In a small parcel robot, this part hangs a wheel's gearmotor under the chassis plate and keeps the axle parallel to it and square to the robot's travel. Measured from the centre of the gearbox's front face, the plate's underside is 28 mm up. The plate has holes for four M4 screws, 27 mm to either side and 7 and 28 mm inboard, and for two 4 mm dowels, 27 mm to either side and 17.5 mm inboard. The gearbox is 42 mm across, with a 25 mm pilot and four M4 threads on a 35 mm circle; a cover lies 22.5 mm below the axis, a 1 mm guard goes under the upper screws' heads, and the wheel's flange starts 9.5 mm outboard. The tyre's middle runs 27.5 mm outboard and may carry the whole loaded robot, 140 N, with 1.4 N m of peak drive torque; 8,000 are needed a year.

The job is two flat faces held square, so I saw 70 mm lengths from extruded 6061-T6 angle, 6 mm thick. There is no bend to control. The gearbox seat is milled in one set-up and the foot's holes in a second.

The weakest section of the upright is beside the pilot hole, where 45 of the 70 mm remain. There 140 N × 27.5 mm over 45 × 6² / 6 gives 14 MPa, which is low for this alloy.

The foot is 40 mm wide and its underside clears the gearbox by 1 mm. The M4 threads go right through it. At 27 mm to the side, screws that come through pass beside the 42 mm body. The upright ends 17 mm below the axis, which leaves 2.4 mm under the lower gearbox screws and 5.5 mm above the cover. Two pressed dowels set the axle's direction, so the screws only clamp.

The model, in CadQuery:

```python
"""Drive bracket. Cut from angle; the origin is the middle of the gearbox's face, and y points to the wheel."""

from math import cos, radians, sin
import cadquery as cq

SIDES = (1, -1)  # the two ways along x, fore and aft of the axle
TYRE_D = 66
AXLE_Z = TYRE_D / 2
PILOT_D = 25
FACE_SCREW_R = 17.5
DECK_Z = 61
BRACKET_L, BRACKET_H, BRACKET_FOOT, BRACKET_T = 70, 45, 40, 6
BRACKET_SCREWS = [(s * 27, y) for s in SIDES for y in (-7, -28)]  # from the gearbox's face
BRACKET_DOWELS = [(s * 27, -17.5) for s in SIDES]
DOWEL_HOLE = 3.98


def polar(centre, radius, angle):
    return centre[0] + radius * cos(radians(angle)), centre[1] + radius * sin(radians(angle))


FACE_SCREWS = [polar((0, 0), FACE_SCREW_R, 45 + 90 * k) for k in range(4)]

top = DECK_Z - AXLE_Z
bracket = (
    cq.Workplane("YZ")
    .polyline([
        (BRACKET_T, top),
        (BRACKET_T - BRACKET_FOOT, top),
        (BRACKET_T - BRACKET_FOOT, top - BRACKET_T),
        (0, top - BRACKET_T),
        (0, top - BRACKET_H),
        (BRACKET_T, top - BRACKET_H),
    ])
    .close()
    .extrude(BRACKET_L / 2, both=True)
    .copyWorkplane(cq.Workplane("XZ"))
    .pushPoints([(0, 0)])
    .hole(PILOT_D)
    .pushPoints(FACE_SCREWS)
    .hole(4.5)
    .copyWorkplane(cq.Workplane("XY", origin=(0, 0, top)))
    .pushPoints(BRACKET_SCREWS)
    .hole(4)  # M4
    .pushPoints(BRACKET_DOWELS)
    .hole(DOWEL_HOLE)
)

result = bracket
```
